- Grip on the sliding glass lid of a balance's weighing chamber. Fingers push it to the rear or pull it forward, with up to 3 N.
- Datum: the lid's upper face, midway between two pins.
- The aluminium pins are 3.5 mm across, 40 mm apart in a line across the sliding direction, and stand 3.5 mm out of the glass. They end the lid's travel from below, so the handle must hold them firmly.
- The surrounding frame stands 2.5 mm above the glass. Its front edge is 23 mm ahead of the pins and its sides are 70.5 mm from the middle. Fingers need room in front of the grip.
- Up to 45 mm of height is free above the glass.
- Nothing may collect dirt where it meets the lid. It is wiped with water or 70% ethanol.
- One per balance, 20,000 a year.

The push comes square to the line of the pins, so the handle is a fin along that line: 86 mm long, with a broad side for the fingers whichever way the lid goes. It is 10 mm high, of which 7.5 mm stands above the frame. At its foot it is 9 mm wide, which leaves 18.5 mm for fingers in front.

It is moulded in ABS, which bonds well to glass and pins. The crest is one arc that runs down to the glass at both ends, so a cloth passes over it. How ABS stands years of ethanol is to be tested.

A solid fin would sink as it cools, so it is hollow from below, with walls of 1.8 mm at the middle. The glass closes the opening, though the hollow shows through it from below. Two blocks stay solid for the pins. Their sockets are 3.75 mm wide and 4 mm deep, which gives the adhesive room round the 3.5 mm pins and 0.5 mm beyond their ends. The pins therefore cannot bottom and hold the handle off the glass.

CAD program (CadQuery, mm):

```python
"""Top handle."""

from math import radians, tan
import cadquery as cq

FIN_T = 9
GRIP_L = 86
GRIP_H = 10
GRIP_PEGS = (-20, 20)
PEG_D = 3.5
STOP_PIN_SEAT = 3.5


def rib(x, half, draft=1):
    """A block across the grip, 2 * half wide at the top, which narrows toward z = 0."""
    foot = half - height * tan(radians(draft))
    return (
        cq.Workplane("XZ")
        .polyline([(x - foot, 0), (x + foot, 0), (x + half, height), (x - half, height)])
        .close()
        .extrude(height, both=True)
    )


def boss(x, z1, d, draft=1):
    """A round core pin, d across at z = 0, which narrows toward z1."""
    return cq.Workplane(
        obj=cq.Solid.makeCone(d / 2, d / 2 - z1 * tan(radians(draft)), z1, cq.Vector(x, 0, 0), cq.Vector(0, 0, 1))
    )


length = GRIP_L / 2
height = GRIP_H
sockets = GRIP_PEGS


def lens(wall):
    body = (
        cq.Workplane("XZ")
        .moveTo(-length + 3.5 * wall, 0)
        .threePointArc((0, height - wall), (length - 3.5 * wall, 0))
        .close()
        .revolve(360, (0, 0, 0), (1, 0, 0))
    )
    flatten = cq.Matrix([
        [1, 0, 0, 0],
        [0, (FIN_T / 2 - wall) / (height - wall), 0, 0],
        [0, 0, 1, 0],
    ])
    upper = cq.Workplane("XY").box(2 * GRIP_L, 2 * height, height + 1, centered=(True, True, False))
    return cq.Workplane(obj=body.val().transformGeometry(flatten)).intersect(upper)


cavity = lens(1.8)
for x in sockets:
    cavity = cavity.cut(rib(x, 3.4))

fin = lens(0).cut(cavity)
for x in sockets:
    fin = fin.cut(boss(x, STOP_PIN_SEAT + 0.5, PEG_D + 0.25, 0.5))
    fin = fin.cut(boss(x, STOP_PIN_SEAT + 2.5, 2.2))

result = fin
```
